This link joins a robot's roll joint to its wrist, and must be light. 120 a year.

Measure from the roll reducer's output face, on its axis. The output is 110 mm across, with eight M6 threads on a 92 mm circle and a 6 mm dowel on the same circle, straight below the axis and midway between two threads. Behind it the reducer grows to a 142 mm flange, whose front is 30 mm back. The fixed elbow's face is 46 mm back. It has a 3 mm pin hole as its zero mark, level with the axis and 94 mm to its left, looking toward the wrist; the link needs one to match.

The wrist's face is 297 mm ahead. It has a 119.85 mm spigot, 5 mm long, six M6 screws at 74 mm either side and −30, 0 and 30 mm in height, and a 6 mm dowel 70 mm above the axis.

A steel cable sleeve of 35 mm is to be pressed in on the axis, over 17 mm, up to a 42 mm collar at its front end. Two leads leave it and need a slack turn about 110 mm across. Loads: 580 N m bending, 210 N m torsion. Workshop air, with smoke and dust.

A closed tube suits bending and torsion together, and its hollow gives the leads their slack turn. At this volume I sand cast it in A356-T6 on one core. It is about 168 mm across with a nominal 7 mm wall. Bending stress stays below 5 MPa, so stiffness and pouring set the wall.

The tube runs 36 mm back past the output face as a skirt, bored to 146 mm, which hides the reducer and leaves 10 mm to the elbow. Inside, a 17 mm floor takes the output pilot and the pressed sleeve. The dowel only sets the angle, so it gets a slot that points at the centre.

The front rim is 22 mm deep for the M6 threads and has a 120 mm bore. That bore centres the wrist, lets the core out, and lets the output screws in: their 22 mm spot faces reach 114 mm across. Both ends are faced and bored on the lathe, then drilled on the mill.

The part in build123d (millimetres):

```python
"""Forearm. The origin is the middle of its rear face, 36 mm behind the reducer's output face; the wrist lies toward -Y, and Z points up."""

import math
from bisect import bisect
from collections import namedtuple
from functools import cache
from itertools import accumulate
from build123d import *

def facing(way, x=0, y=0, z=0):
    """A face through x, y, z that looks along an axis; on upright faces its own y points up."""
    out, right = {"+Z": ((0, 0, 1), (1, 0, 0)), "-Z": ((0, 0, -1), (1, 0, 0)), "+X": ((1, 0, 0), (0, 1, 0)),
                  "-X": ((-1, 0, 0), (0, -1, 0)), "+Y": ((0, 1, 0), (-1, 0, 0)), "-Y": ((0, -1, 0), (1, 0, 0))}[way]
    return Plane((x, y, z), x_dir=right, z_dir=out)


def ring_of(count, circle, start=None):
    """Points on a bolt circle, which straddle the axes unless a first angle is given."""
    turns = [math.radians((180 / count if start is None else start) + 360 * k / count) for k in range(count)]
    return [(circle / 2 * math.cos(t), circle / 2 * math.sin(t)) for t in turns]


def grid_of(xs, ys):
    return [(x, y) for x in xs for y in ys]


def both(size):
    return (-size, size)


Thread = namedtuple("Thread", "pitch clearance counterbore head head_h key")  # ISO 261, ISO 273, ISO 4762
M = {3: Thread(0.5, 3.4, 6.5, 5.5, 3, 2.5), 4: Thread(0.7, 4.5, 8, 7, 4, 3), 5: Thread(0.8, 5.5, 10, 8.5, 5, 4),
     6: Thread(1, 6.6, 11, 10, 6, 5), 8: Thread(1.25, 9, 15, 13, 8, 6), 10: Thread(1.5, 11, 18, 16, 10, 8),
     12: Thread(1.75, 13.5, 20, 18, 12, 10), 16: Thread(2, 17.5, 26, 24, 16, 14), 20: Thread(2.5, 22, 33, 30, 20, 17)}
CENTRE = [(0, 0)]
LEAD = 0.5  # lead-in chamfer
PILOT = 3  # depth of the seat that centres a link on a reducer's output
STOCK = 3  # machining stock on castings
RIDGE = STOCK + 3  # the most that it grows to, at the parting
DRAFT = 2
MARK, MARK_DEPTH = 3, 3  # zero mark: a pin hole, in line with the elbow's when the roll joint is at zero


class Reducer(namedtuple("Reducer", "name outer spigot spigot_h flange collar height nose output bore case_circle case_screw case_count out_circle out_screw out_count out_ring dowel grams")):
    """A reducer with its output bearing. The back of its flange lies on z = 0, and its output face on z = height, which is nose beyond its case."""
    case_holes = property(lambda r: ring_of(r.case_count, r.case_circle))
    out_holes = property(lambda r: ring_of(r.out_count, r.out_circle))
    dowel_at = property(lambda r: [(0, -r.out_circle / 2)])
    thread = property(lambda r: 2 * r.out_screw + 2)
    case_ring = property(lambda r: r.spigot + 1)


J4_UNIT = Reducer("hollow strain wave reducer size 32, 50:1, crossed roller bearing", 142, 114, 6, 16, 120, 46, 6, 110, 37, 132, 5, 12, 92, 6, 8, 45, 6, 3600)
DOWEL_DEPTH = 1.25  # in diameters, in each of the two pieces
DOWEL_SLOT = 1  # a dowel that only sets the angle lies in a slot, so much longer than wide, which points at the other dowel or at the pilot
Sleeve = namedtuple("Sleeve", "outer inner length collar collar_h seat press seal seal_w tip")
J4_SLEEVE = Sleeve(35, 30, 115, 42, 3, 17, 0.05, 47, 7, 32)
FOREARM_GAP, FOREARM_L, FOREARM_WALL = 10, 333, 7
FOREARM_ROWS = [(-RIDGE, -84, 84, -84, 84, 2.4, 0), (70, -83, 83, -84, 84, 3, 0), (200, -83, 83, -83, 83, 4, 0), (FOREARM_L + RIDGE, -84, 84, -83, 83, 4, 0)]
SKIRT, SKIRT_DEPTH = 146, J4_UNIT.height - FOREARM_GAP - PILOT  # hides the J4 reducer
FOREARM_FLOOR, FOREARM_RIM, FOREARM_BORE, FOREARM_SPOT = SKIRT_DEPTH + PILOT + J4_SLEEVE.seat, 22, 120, 22
WRIST_SCREWS, WRIST_DOWEL, WRIST_DOWEL_AT = grid_of(both(74), (-30, 0, 30)), 6, [(0, 70)]
ON_TOP = (Align.CENTER, Align.CENTER, Align.MIN)


def chamfered(profile):
    """A turned profile of (diameter, z) or (diameter, z, chamfer), as (radius, z) with its chamfers drawn."""
    corners, points = [Vector(p[0] / 2, p[1]) for p in profile], []
    for k, (corner, given) in enumerate(zip(corners, profile)):
        ways = [corners[k - 1] - corner, corners[(k + 1) % len(corners)] - corner]
        points += [corner + way.normalized() * given[2] for way in ways] if len(given) > 2 else [corner]
    return [(p.X, p.Y) for p in points]


def half_section(profile):
    """The face that a turned profile is revolved from, about z."""
    return Face(Wire.make_polygon([(r, 0, z) for r, z in chamfered(profile)]))


def sink(face, profile, at):
    with Locations(*[face * Pos(x, y) for x, y in at]):
        add(Solid.revolve(half_section(profile), 360, Axis.Z), mode=Mode.SUBTRACT)


def bore(face, d, depth, at=CENTRE, lead=0):
    """Flat-bottomed holes into a face, with a lead-in chamfer if asked."""
    sink(face, [(0, 0), *([(d + 2 * lead, 0), (d, -lead)] if lead else [(d, 0)]), (d, -depth), (0, -depth)], at)


def clear(face, m, depth, at, sunk=0):
    """Clearance holes for screws of size m, counterbored if their heads are sunk."""
    mouth = [(M[m].counterbore, 0), (M[m].counterbore, -sunk), (M[m].clearance, -sunk)] if sunk else [(M[m].clearance, 0)]
    sink(face, [(0, 0), *mouth, (M[m].clearance, -depth), (0, -depth)], at)


def tapped(face, m, depth, at):
    """Blind threads, drilled three pitches deeper."""
    core, drilled = m - M[m].pitch, depth + 3 * M[m].pitch
    sink(face, [(0, 0), (m, 0), (m, -depth), (core, -depth), (core, -drilled), (0, -drilled - 0.18 * core)], at)


def doweled(face, d, at):
    """Blind reamed holes, drilled a little deeper."""
    depth, drill = DOWEL_DEPTH * d + 1, d - 0.2
    sink(face, [(0, 0), (d, 0), (d, -depth), (drill, -depth), (drill, -depth - 1), (0, -depth - 1 - 0.18 * drill)], at)


def dowel_slot(face, d, at, through=0, turn=90):
    """Slots as wide as their dowels: blind or through that thickness, and along the face's y unless they are turned."""
    with BuildSketch(face, mode=Mode.PRIVATE) as slots, Locations(*at):
        SlotOverall(d + DOWEL_SLOT, d, rotation=turn)
    extrude(slots.sketch, amount=-(through or DOWEL_DEPTH * d + 1), mode=Mode.SUBTRACT)


def zero_marks(*faces):
    for face in faces:
        sink(face, [(0, STOCK), (MARK, STOCK), (MARK, -MARK_DEPTH), (0, -MARK_DEPTH - 0.3 * MARK)], CENTRE)


def faced(face, width, height=None, stock=12):
    """Takes the casting's stock off a round or an oblong face."""
    with Locations(face):
        if height:
            Box(width, height, stock, align=ON_TOP, mode=Mode.SUBTRACT)
        else:
            Cylinder(width / 2, stock, align=ON_TOP, mode=Mode.SUBTRACT)


def boss(face, d, depth, proud=STOCK):
    """A cast boss with its stock and draft, d across at the face, reaching back by depth."""
    slope = math.tan(math.radians(DRAFT))
    return Solid.make_cone(d / 2 + depth * slope, d / 2 - proud * slope, depth + proud, face.offset(-depth))


def ridged(body, face, width):
    """A cast end that lies along the pull, with its stock rising to a ridge on the parting for draft."""
    half = width / 2 + 4
    rise = half * math.tan(math.radians(1.3))
    with BuildPart() as end:
        add(body)
        with BuildSketch(Plane(face.origin, x_dir=face.x_dir, z_dir=-face.y_dir)):
            Polygon((-half, STOCK), (0, STOCK + rise), (half, STOCK), (half, 2 * RIDGE), (-half, 2 * RIDGE), align=None)
        extrude(amount=half, both=True, mode=Mode.SUBTRACT)
    return end.part


def core_print(face, d, depth, length=45):
    """The sand that keeps a bore of finished size d open, from depth behind the face out into the mould."""
    return boss(face, d - 2 * STOCK - 2 * depth * math.tan(math.radians(DRAFT)), depth, length)


def section(x, y0, y1, z0, z1, n, mid, slope):
    """The outline across X at x: y0 to y1 wide at height mid, z0 to z1 high. n: 2 an ellipse, 6 nearly square. Both halves lean in from mid by slope."""
    y, half, edges = (y0 + y1) / 2, (y1 - y0) / 2, []
    for high, power in zip((z1 - mid, z0 - mid), n):
        lean = min(slope * abs(high), 0.6 * half)
        turns = [k * math.pi / 400 for k in range(401)]
        rise = [abs(math.sin(t)) ** (2 / power) if 0 < k < 400 else 0 for k, t in enumerate(turns)]
        fine = [(x, y + (half - lean * r) * math.copysign(abs(math.cos(t)) ** (2 / power), math.cos(t)), mid + high * r) for t, r in zip(turns, rise)]
        run = [0, *accumulate(math.dist(a, b) for a, b in zip(fine, fine[1:]))]
        spots = [(bisect(run, s := run[-1] * k / 12) - 1, s) for k in range(1, 12)]
        between = [Vector(fine[i]) + (Vector(fine[i + 1]) - Vector(fine[i])) * ((s - run[i]) / (run[i + 1] - run[i])) for i, s in spots]
        ways = [Vector(0, -lean, way * high).normalized() * (run[-1] / 12) for way in (1, -1)]
        edges.append(Edge.make_spline([Vector(fine[0]), *between, Vector(fine[-1])], ways, parameters=list(range(13)), scale=False))
    return Wire(edges)


def rounded(row, depth, how):
    """Rows that close an end over depth: as a barrel about "z", or "flat" with an edge of that radius."""
    x, y0, y1, z0, z1, n, mid = row
    y, out = (y0 + y1) / 2, []
    for f in (0.12, 0.2, 0.3, 0.4, 0.5, 0.6, 0.7, 0.8, 0.87, 0.93, 0.97, 0.99, 1):
        fy, fz = (f, 1 - (1 - f) ** 4 * 1.3) if how == "z" else (1, 1)
        edge = abs(depth) * (1 - f) * (how == "flat")
        out.append((x + depth * (1 - math.sqrt(1 - f * f)), y + (y0 - y) * fy + edge, y + (y1 - y) * fy - edge, mid + (z0 - mid) * fz + edge, mid + (z1 - mid) * fz - edge, n, mid))
    return out


def even(rows):
    """Rows at even steps, on curves that pass through the given ones and never overshoot them."""
    flat = [(*r[:5], *(r[5] if isinstance(r[5], tuple) else (r[5], r[5])), r[6]) for r in rows]
    steps = [math.hypot(b[0] - a[0], max(abs(v - u) for u, v in zip(a[1:5], b[1:5]))) for a, b in zip(flat, flat[1:])]
    rates = [[(v - u) / h for u, v in zip(a, b)] for a, b, h in zip(flat, flat[1:], steps)]
    slopes = [rates[0], *([2 * p * q / (p + q) if p * q > 0 else 0 for p, q in zip(a, b)] for a, b in zip(rates, rates[1:])), rates[-1]]
    out, count = [], min(max(round(sum(steps) / 15), 20), 48)
    for i in range(count):
        s, k = i * sum(steps) / (count - 1), 0
        while k < len(steps) - 1 and s > steps[k]:
            s, k = s - steps[k], k + 1
        t, h = s / steps[k], steps[k]
        r = [(1 + 2 * t) * (1 - t) ** 2 * a + t * (1 - t) ** 2 * h * p + t * t * (3 - 2 * t) * b + t * t * (t - 1) * h * q for a, b, p, q in zip(flat[k], flat[k + 1], slopes[k], slopes[k + 1])]
        out.append((*r[:5], (r[5], r[6]), r[7]))
    return out


def lofted(rows, at, wall=0, start=None, end=None, draft=DRAFT):
    """A smooth solid through rows along the X of the plane at, or with wall the room inside it. start, end: (depth, how) closes that end."""
    if wall:
        slope = lambda k, i: (rows[min(k + 1, len(rows) - 1)][i] - rows[max(k - 1, 0)][i]) / (rows[min(k + 1, len(rows) - 1)][0] - rows[max(k - 1, 0)][0])
        rows = [(r[0], *(r[i] + wall * math.hypot(1, slope(k, i)) * (1 if i % 2 else -1) for i in range(1, 5)), *r[5:]) for k, r in enumerate(rows)]
    for way, how in ((1, start), (-1, end)):
        if how:
            first, *rest = rows[::way]
            rows = (rounded((first[0] + way * wall, *first[1:]), way * (how[0] - wall), how[1]) + rest)[::way]
    rows = even(rows)
    near = [(rows[max(k - 1, 0)], rows[min(k + 1, len(rows) - 1)]) for k in range(len(rows))]
    steep = [min(math.hypot(1, max(abs(b[1] - a[1]), abs(b[2] - a[2])) / (b[0] - a[0])), 4) for a, b in near]
    return Solid.make_loft([at * section(*r, math.tan(math.radians(draft)) * s) for r, s in zip(rows, steep)])


FOREARM_ALONG = Plane((0, 0, 0), x_dir=(0, -1, 0), z_dir=(1, 0, 0))
FOREARM_REAR, FOREARM_FRONT = facing("+Y"), facing("-Y", 0, -FOREARM_L)
FOREARM_INSIDE, FOREARM_MARK = facing("-Y", 0, -FOREARM_FLOOR), facing("+X", FOREARM_ROWS[0][4], -8)


@cache
def forearm_blank():
    width = 2 * FOREARM_ROWS[0][2]
    return ridged(ridged(lofted(FOREARM_ROWS, FOREARM_ALONG), FOREARM_REAR, width), FOREARM_FRONT, width)


@cache
def forearm_core():
    places = (FOREARM_FLOOR + STOCK - FOREARM_WALL, FOREARM_ROWS[2][0], FOREARM_L - FOREARM_RIM + FOREARM_WALL)
    rows = [(s, *row[1:5], n, 0) for s, row, n in zip(places, FOREARM_ROWS[1:], (3.1, 4.3, 4.3))]  # a little squarer than the skin, which keeps the corners as thin as the sides
    with BuildPart() as core:
        add(lofted(rows, FOREARM_ALONG, FOREARM_WALL, start=(FOREARM_WALL + 10, "flat"), end=(FOREARM_WALL + 10, "flat")))
        add(core_print(FOREARM_FRONT, FOREARM_BORE, 35))
        add(core_print(FOREARM_REAR, SKIRT, SKIRT_DEPTH - STOCK))
        add(core_print(FOREARM_INSIDE.offset(10), J4_SLEEVE.outer + 2, 40, 0))
    return core.part


seat = FOREARM_REAR.offset(-SKIRT_DEPTH)
with BuildPart() as forearm:
    add(forearm_blank())
    add(forearm_core(), mode=Mode.SUBTRACT)
    for face in (FOREARM_REAR, FOREARM_FRONT):
        faced(face, 2 * SKIRT)
    bore(FOREARM_REAR, SKIRT, SKIRT_DEPTH, lead=LEAD)
    bore(seat, J4_UNIT.output, PILOT, lead=LEAD)
    bore(seat, J4_SLEEVE.outer, 30)
    clear(seat, J4_UNIT.out_screw, 30, J4_UNIT.out_holes)
    dowel_slot(seat.offset(-PILOT), J4_UNIT.dowel, J4_UNIT.dowel_at)
    bore(FOREARM_FRONT, FOREARM_BORE, 35, lead=LEAD)
    bore(FOREARM_INSIDE.offset(6), FOREARM_SPOT, 6, J4_UNIT.out_holes)
    bore(FOREARM_INSIDE.offset(6), J4_SLEEVE.collar + 4, 6)
    tapped(FOREARM_FRONT, 6, 15, WRIST_SCREWS)
    doweled(FOREARM_FRONT, WRIST_DOWEL, WRIST_DOWEL_AT)
    zero_marks(FOREARM_MARK)

result = forearm.part
```
